Joins a landing leg to the underside of a cargo multirotor's body.

- The leg is a carbon tube, 30 outside and 28 inside, leaning 23 degrees from upright. Datum: the point where its axis meets the deck's underside.
- The deck is flat, 1.2 thick, with four 4.5 holes on a 24 circle about the datum, at 45 degrees to the direction of lean. M4x8 screws come down through them.
- The leg pushes along its axis with 290 N when the aircraft lands on one side; clamps lower down hold it sideways. In flight the cage and batteries hang from the legs and pull with 100 N on each.
- A broken leg is changed in the field with hand tools, so it can't be glued.
- Outdoor use on rough ground; 240 a year.

A round socket with a slanted top does the job, so it is turned and bored from 6061 bar, and the top is then milled at 23 degrees on an angle plate.

The bore is 30.1 and 40 deep, so the tube slides in by hand. The landing push goes straight into the bore's floor: 290 N on the tube's 91 mm² end is 3 MPa. The pull in flight goes through one M3 cross bolt in a 3.1 hole, 40 below the datum. It presses the 1 mm tube wall with 100 / (2 x 3 x 1) = 17 MPa. Take out that bolt and the leg is free here.

The head is 38 across and leaves 16 between datum and bore. On the low side of the slant that still leaves metal under the M4 holes, which are threaded 8 deep and drilled 2.1 deeper. Below the head the outside drops to 34, a wall of about 2. A 14 mm hole through the head takes out more weight.

The model, in FreeCAD:

```python
"""Leg socket. About the leg's axis; its top is cut to lie flat under the deck."""

import math
import FreeCAD as App
import Part
from FreeCAD import Vector


def sin(angle):
    return math.sin(math.radians(angle))


def cos(angle):
    return math.cos(math.radians(angle))


PITCH = {3: 0.5, 4: 0.7, 5: 0.8, 8: 1.25}  # ISO metric coarse
FITTED = {3: 3.1, 4: 4.1}  # cross bolts that locate a tube
BOND = 0.1  # gap on the diameter, so that the tube slides in by hand; it isn't glued
LEAD = 0.3
LEG_SPLAY = 23
LEG_D = 30
LEG_SOCKET_D, LEG_HEAD_D, LEG_SOCKET_L, LEG_HEAD, LEG_SOCKET_HOLE, LEG_PCD, LEG_THREAD = 34, 38, 56, 16, 14, 24, 8
LEG_BOLT = 40


def on_circle(diameter, angles):
    return [(diameter / 2 * cos(a), diameter / 2 * sin(a)) for a in angles]


def blind_thread(shape, size, depth, place, down):
    """A tapped hole from place along down, with its core drilled three pitches deeper."""
    shape = shape.cut(Part.makeCylinder(size / 2, depth, place, down))
    return shape.cut(Part.makeCylinder((size - PITCH[size]) / 2, depth + 3 * PITCH[size], place, down))


def turned(profile):
    """The half section through (diameter, z) points, revolved about z."""
    points = [Vector(d / 2, 0, z) for d, z in profile]
    section = Part.Face(Part.makePolygon(points + points[:1]))
    return section.revolve(Vector(0, 0, 0), Vector(0, 0, 1), 360)


def cut_cross_holes(shape, heights):
    """For bolts M3 along y, through the z axis."""
    for z in heights:
        shape = shape.cut(Part.makeCylinder(FITTED[3] / 2, 50, Vector(0, -25, z), Vector(0, 1, 0)))
    return shape


LEG_SCREWS = on_circle(LEG_PCD, range(45, 360, 90))
LEG_SOCKET_OUTSIDE = [(LEG_SOCKET_D - 2 * LEAD, -LEG_SOCKET_L), (LEG_SOCKET_D, LEAD - LEG_SOCKET_L), (LEG_SOCKET_D, -LEG_HEAD - 4), (LEG_HEAD_D, -LEG_HEAD - 2),
                      (LEG_HEAD_D, 9)]
LEG_SOCKET_BORE = [(LEG_D + BOND + 2 * LEAD, -LEG_SOCKET_L), (LEG_D + BOND, LEAD - LEG_SOCKET_L), (LEG_D + BOND, -LEG_HEAD), (LEG_SOCKET_HOLE, -LEG_HEAD)]

deck = App.Rotation(Vector(0, 1, 0), LEG_SPLAY)
socket = turned(LEG_SOCKET_OUTSIDE + [(LEG_SOCKET_HOLE, LEG_SOCKET_OUTSIDE[-1][1])] + LEG_SOCKET_BORE[::-1])

above = Part.makeBox(100, 100, 50, Vector(-50, -50, 0))
above.Placement = App.Placement(Vector(0, 0, 0), deck) * above.Placement
socket = socket.cut(above)

for x, y in LEG_SCREWS:
    socket = blind_thread(socket, 4, LEG_THREAD, deck.multVec(Vector(x, y, 0)), deck.multVec(Vector(0, 0, -1)))
socket = cut_cross_holes(socket, [-LEG_BOLT])

result = socket
Part.show(result)
```
